We need the front half of the round cover that hides and guards the cable loop at the foot of a ride arm. Heights are from the underside of the base, angles from the middle of this half.

The base has an upright rim of 430 mm radius between 110 and 150 mm, with a ledge below it. M6 threads lie in the rim at 132 mm height, at ±30° and ±84°. The rear half meets this one in a plane through the axis. Strips behind the two seams have M6 threads at ±88.5°, at 260, 400 and 530 mm. A turning disc passes overhead with its underside at 569 mm and must never touch.

Two 20 mm round rails will be welded inside, at 180 and 310 mm. The hall is dry, and visitors see this cover. Twelve a year.

The cover is a plain half cylinder, so I cut it flat from mild steel sheet by laser, holes included, and roll it. Twelve a year justify no press tool, and mild steel takes the rails' welds and then paint.

The inside radius is 430 mm, so that the sheet lies on the base's rim. It stands from 113 to 563 mm: 3 mm above the ledge, and 6 mm below the turning disc. Each end stops 0.15° short of the parting plane. That leaves a seam of about 2 mm, which takes up rolling errors before the halves can collide.

Four 6.6 mm holes meet the rim's threads and six meet the seam strips. The sheet is 4.76 mm thick, which makes the half about 23 kg, a lift for two people.

The part in build123d (millimetres):

```python
"""Front drum."""

import math
from build123d import *

CLEAR = {3: 3.4, 4: 4.5, 5: 5.5, 6: 6.6, 8: 9, 10: 11, 12: 13.5, 16: 17.5, 20: 22, 24: 26}  # ISO 273, medium
DRUM_R = 430
DRUM_T, DRUM_Z, DRUM_GAP, DRUM_SCREW_Z, DRUM_SCREWS = 4.76, (113, 563), 0.15, 132, (-84, -30, 30, 84)
DRUM_WINDOW = (15, 175, 515)  # half its angle, bottom, top
SEAM_SCREW_Z = (260, 400, 530)
SUB = Mode.SUBTRACT


def rear(x, y=0, z=0):
    return Plane((x, y, z), (0, 1, 0), (1, 0, 0))


def moved(by, plane):
    return Plane(by * plane.location)


def span(x0, x1, y0, y1, r=0):
    return [(x0, y0, r), (x1, y0, r), (x1, y1, r), (x0, y1, r)]


def rounded_path(points, radii, close=False):
    """Straights through the points, with an arc of the given radius at each corner."""
    points, legs = [Vector(p) for p in points], []
    for k, (p, r) in enumerate(zip(points, radii)):
        if not r:
            legs.append([p])
            continue
        a, b = (points[k - 1] - p).normalized(), (points[(k + 1) % len(points)] - p).normalized()
        half = math.radians(a.get_angle(b)) / 2
        legs.append([p + a * (r / math.tan(half)), p + (a + b).normalized() * (r / math.sin(half) - r), p + b * (r / math.tan(half))])
    edges = []
    for k, leg in enumerate(legs):
        if len(leg) == 3:
            edges.append(Edge.make_three_point_arc(*leg))
        if close or k + 1 < len(legs):
            edges.append(Edge.make_line(leg[-1], legs[(k + 1) % len(legs)][0]))
    return Wire(edges)


def outline(points):
    """A sketch through corners (x, y) or (x, y, radius)."""
    return Face(rounded_path([p[:2] for p in points], [p[2] if len(p) > 2 else 0 for p in points], close=True))


def rounds(plane, d, z0, z1, points=((0, 0),), mode=Mode.ADD):
    with Locations(*[plane.location * Pos(x, y, (z0 + z1) / 2) for x, y in points]):
        Cylinder(d / 2, z1 - z0, mode=mode)


def on_drum(angle, z, r=DRUM_R):
    return moved(Rot(0, 0, angle), rear(r, z=z))


def drum_sector(r0, r1, z0, z1, a0, a1, mode=Mode.ADD):
    revolve(Rot(0, 0, a0) * (Plane.XZ * outline(span(r0, r1, z0, z1))), Axis.Z, a1 - a0, mode=mode)


DRUM_HOLES = [(a, DRUM_SCREW_Z) for a in DRUM_SCREWS] + [(a, z) for a in (-88.5, 88.5) for z in SEAM_SCREW_Z]
window = False

with BuildPart() as drum:
    drum_sector(DRUM_R, DRUM_R + DRUM_T, *DRUM_Z, DRUM_GAP - 90, 90 - DRUM_GAP)
    for angle, z in DRUM_HOLES:
        rounds(on_drum(angle, z), CLEAR[6], -1, DRUM_T + 1, mode=SUB)
    if window:
        drum_sector(DRUM_R - 1, DRUM_R + DRUM_T + 1, *DRUM_WINDOW[1:], -DRUM_WINDOW[0], DRUM_WINDOW[0], SUB)

result = drum.part
```
